The tools of a tray seeder hang between two uprights. This note is for the right one, 300 a year.

Datum: x = 0 on its inner face, y = 0 on its front edge, z = 0 on the rail's top.
- Foot: a fixed plate 64 wide (y 8 to 72), z -60 to 96, its outer face at x 5. Two M8 bolts leave it at y 26 and 54, z 53.
- Setting: the upright must move 25 down and 55 up on the foot and stay square.
- Two cross bars bolt to the front edge with M8, at x 7.5, z 140.5 and 246.
- A swinging shaft of 12 runs at y 57, z 318 in a 6001 bearing (28 x 8), fitted from outside.
- A trough bracket hangs on an M6 bolt at y 31, z 245, and needs some height setting of its own.

If the punches jam, 377 N pushes the lower bar up, 52 in front of the edge. The shed is wet.

I start from 6061-T6 flat bar, 80 x 15, sawn to 405, and mill only what has a job. Fifteen leaves 3.5 of metal on each side of the M8 threads in the front edge, which are 19 deep.

To stay square while it slides, the inner face has a pocket 5 deep and 64.4 wide, open at the bottom, that fits over the 64 foot. Two 9 mm slots with centres 96 apart pass the clamp bolts. The travel is 61 up and 29 down; downwards the pocket's 8 mm corners stop it.

A jam makes 377 × 0.092 = 35 N m about the bolts. With the upright 55 up, the pocket's sides still take it over 84 of height, with about 410 N.

The bearing is pressed into a seat 8 deep from outside. A 19 hole behind it leaves a shoulder for the outer ring and passes the shaft. A 6.6 slot, 37 between centres, sets the trough.

The model, in build123d:

```python
"""Right plate. Here x = 0 is the middle of its thickness, and y and z count from the machine's origin:
the brief's datum (inner face, front edge, rail's top) lies at x = -7.5, y = 354, z = 780."""

import math
from collections import namedtuple
from build123d import *

SIDES = (1, -1)  # right, left
TRIP_T = 14
TRIP_OUT = 12
TRIP_PRESS = 2
TRIP_SCREW = (7, -21)
PLATE_X, PLATE_T, PLATE_W, PLATE_Y, PLATE_Z, PLATE_H = 350, 15, 80, 354, 737, 405
PLATE_OUT, PLATE_MID = PLATE_X + PLATE_T, PLATE_Y + PLATE_W / 2
POCKET_W, POCKET_DEEP, POCKET_TOP, POCKET_R = 64.4, 5, 912, 8
CLAMP_Y = (PLATE_MID - 14, PLATE_MID + 14)
CLAMP_SLOT = (772, 868)
BEAM_T = 15
BEAM_Z = 913
RECEIVER_SLOT = (1026, 1036)
SHAFT_Y = 411
SHAFT_Z = 1098
CRANK_X = -390
CRANK_R = 109
CRANK_DIP = 10
TRIP_R = 42
SWING_STROKE, SWING_X, PIVOT_Y = 75, CRANK_X + 1.6 + 4.5, 423  # pivot
SHELF_BOLT_Y = 385
SHELF_SLOT = (995, 1032)
G18, G14 = 9.73, 13.16
TIGHT, LEAD_IN = 0.02, 0.4  # dowels and outer rings are pressed into holes that much under size
THREAD = {3: 0.5, 4: 0.7, 5: 0.8, 6: 1, 8: 1.25, 10: 1.5, 12: 1, 14: 1, 16: 2, 22: 1.5, 28: 1.5, 48: 1.5, G18: 0.907, G14: 1.337}
CLEAR = {3: 3.4, 4: 4.5, 5: 5.5, 6: 6.6, 8: 9}
Air = namedtuple("Air", "bore barrel cap_d cap nose nose_l rod out thread_l pivot eye_w eye_hole eye_r port")  # ISO 6432
SWING_AIR = Air(16, 17.3, 20, 12, 16, 17, 6, 22, 16, 60 + SWING_STROKE, 12, 6, 8, 5)
ROD_END_L = 30
X, Y, Z = Vector(1, 0, 0), Vector(0, 1, 0), Vector(0, 0, 1)
UP = (Align.CENTER, Align.CENTER, Align.MIN)


def facing(point, way, x=None):
    """A place at point whose z axis runs along way."""
    return Plane(origin=point, z_dir=way, x_dir=x).location


CRANK = Pos(0, SHAFT_Y, SHAFT_Z) * Rot(CRANK_DIP, 0, 0)
CRANK_PIN = (CRANK * Pos(SWING_X, -CRANK_R, 0)).position
TRIP_PIN = (CRANK * Pos(0, -TRIP_R, 0)).position
SWING_LONG = SWING_AIR.pivot + SWING_STROKE + SWING_AIR.out + 4 + ROD_END_L
PIVOT = Vector(SWING_X, PIVOT_Y, CRANK_PIN.Z - math.sqrt(SWING_LONG**2 - (PIVOT_Y - CRANK_PIN.Y) ** 2))
RELEASE_VALVE = facing((-PLATE_OUT - TRIP_T / 2, TRIP_PIN.Y, TRIP_PIN.Z + 3 + TRIP_OUT - TRIP_PRESS), -Z, Y)


def trip_screws(valve, side):
    """The two screw holes of a plunger valve, on one of its faces."""
    return [(valve * Pos(s * TRIP_SCREW[0], side * TRIP_T / 2, TRIP_SCREW[1])).position for s in SIDES]


Bore = namedtuple("Bore", "at into d depth kind blind sink", defaults=("drill", False, 0))


def tapped(at, into, screw, depth, blind=False):
    return Bore(at, into, screw, depth, "tap", blind)


def reamed(at, into, d, depth, blind=False):
    return Bore(at, into, d, depth, "ream", blind, d + 2 * LEAD_IN)


def tap_drill(d):
    return {8: 6.8, G18: 8.8}.get(d, d - THREAD[d])


def drill(holes):
    for hole in holes:
        with Locations(facing(hole.at, hole.into)):
            Cylinder(hole.d / 2, hole.depth, align=UP, mode=Mode.SUBTRACT)
            if hole.kind == "tap" and hole.blind:
                Cylinder(tap_drill(hole.d) / 2, hole.depth + 2 * THREAD[hole.d], align=UP, mode=Mode.SUBTRACT)
            if hole.sink:
                Cone(hole.sink / 2, hole.d / 2, (hole.sink - hole.d) / 2, align=UP, mode=Mode.SUBTRACT)


def plate_holes(s):
    outer = s * PLATE_T / 2
    holes = [reamed((outer, SHAFT_Y, SHAFT_Z), -X * s, 28 - TIGHT, 8, True), Bore((outer, SHAFT_Y, SHAFT_Z), -X * s, 19, PLATE_T)]  # bearing 6001
    holes += [tapped((0, PLATE_Y, z), Y, 8, 19, True) for z in (BEAM_Z + BEAM_T / 2, RECEIVER_SLOT[0])]
    if s < 0:
        holes += [tapped((outer, PIVOT.Y, PIVOT.Z), X, 6, PLATE_T - POCKET_DEEP)]
        holes += [tapped((outer, p.Y, p.Z), X, 4, 9, True) for p in trip_screws(RELEASE_VALVE, 1)]
    return holes


PLATE_SLOTS = [(y, *CLAMP_SLOT, CLEAR[8]) for y in CLAMP_Y] + [(SHELF_BOLT_Y, *SHELF_SLOT, CLEAR[6])]
s = 1

with BuildPart() as plate:
    with BuildSketch(Plane.YZ):
        with Locations((PLATE_MID, PLATE_Z + PLATE_H / 2)):
            Rectangle(PLATE_W, PLATE_H)
        for y, z0, z1, width in PLATE_SLOTS:
            with Locations((y, (z0 + z1) / 2)):
                SlotCenterToCenter(z1 - z0, width, rotation=90, mode=Mode.SUBTRACT)
    extrude(amount=PLATE_T / 2, both=True)
    with BuildSketch(Plane.YZ.offset(-s * PLATE_T / 2)):  # the foot plate slides in this pocket
        with Locations((PLATE_MID, POCKET_TOP)):
            RectangleRounded(POCKET_W, PLATE_H, POCKET_R, align=(Align.CENTER, Align.MAX))
    extrude(amount=s * POCKET_DEEP, mode=Mode.SUBTRACT)
    drill(plate_holes(s))

result = plate.part
```
